Boxed silicon wafers and sawn ingots stand on this shelf inside a chamber purged with nitrogen.
- Two boxes, each 240 mm square, stand side by side and slide out over the front edge.
- Load is 1000 N, about 102 kg, which may all be ingots in the middle.
- Four clips carry it: upright 2 mm blades, 310.3 mm in front of and behind the shelf's middle. Their flat tops run from 234 to 250 mm either side of its centre line, where shoulders rise. The clips must also keep the shelf from sliding forward.
- It goes in through a door opening 506 mm wide. In depth it has 335 mm each way from its middle.
- Four stiffening ribs, 32 mm wide, lie across its underside, centred 75 and 275 mm in front of and behind the middle.
- Gas has to pass through it.
- It lifts out for wiping with isopropanol; no paint.
- 600 a year, made without dedicated tools.

The shelf is a pan with its flanges down, so the boxes meet a flat top and no rim. At 495 × 666 mm it holds two boxes abreast, has 2.5 mm of play on each side between the clips' shoulders and passes the door. It is 1.5 mm 304, turret-punched with standard tools, folded and passivated.

The 30 mm flanges give the strength from front to back. Through a row of holes the section modulus is about 830 mm³. With 1000 N in the middle of the 620 mm between clips, the moment is 1000 × 620 / 4 = 155 N·m, or 187 MPa against about 205 MPa yield. A spread load halves that.

Gas passes through 117 holes of 15 mm. Their 50 mm pitch leaves solid bands 35 mm wide, and the ribs fit in these without covering a hole.

Notches in the side flanges, 10 mm wide and 4 mm high, drop over the clips. They hold the shelf fore and aft until someone lifts it.

The part in build123d (millimetres):

```python
"""Shelf."""

from build123d import *

T, T_RACK, T_FRAME, BEND_R = 1.2, 1.5, 2, 1.5
SEAM = 0.2
DEPTH = 705
BACK_Y = DEPTH - T  # outer face of the cabinet's back panel, which laps inside the flanges of its side panels
IN_D = BACK_Y - T - T_FRAME
SLOT_Y = 40
SHELF_W, SHELF_D, SHELF_H, NOTCH_W, NOTCH_H = 495, 666, 30, 10, 4
PERFORATION_D = 15
PERFORATION_PITCH = 50
PERFORATIONS = (9, 13)
CLIP_Y = IN_D / 2 - SLOT_Y
ON = (Align.CENTER, Align.CENTER, Align.MIN)
UNDER = (Align.CENTER, Align.CENTER, Align.MAX)
CUT = Mode.SUBTRACT


def pan(width, length, depth, t):
    """Outer face on z = 0, four flanges folded down, relieved corners."""
    with BuildPart() as part:
        Box(width, length, depth, align=UNDER)
        fillet(part.edges().group_by(Axis.Z)[-1], BEND_R + t)
        with BuildPart(Plane.XY.offset(-t), mode=CUT) as hollow:
            Box(width - 2 * t, length - 2 * t, depth, align=UNDER)
            fillet(hollow.edges().group_by(Axis.Z)[-1], BEND_R)
        with GridLocations(width, length, 2, 2):
            Box(*[2 * (BEND_R + t)] * 3, mode=CUT)
            Box(2 * (t + SEAM), 2 * (t + SEAM), 2 * depth, mode=CUT)
    return part.part


with BuildPart() as part:
    add(pan(SHELF_W, SHELF_D, SHELF_H, T_RACK))
    with BuildSketch():
        with GridLocations(PERFORATION_PITCH, PERFORATION_PITCH, *PERFORATIONS):
            Circle(PERFORATION_D / 2)
    extrude(amount=-T_RACK, mode=CUT)
    with Locations((0, CLIP_Y, -SHELF_H), (0, -CLIP_Y, -SHELF_H)):
        Box(SHELF_W, NOTCH_W, NOTCH_H, align=ON, mode=CUT)

result = part.part
```
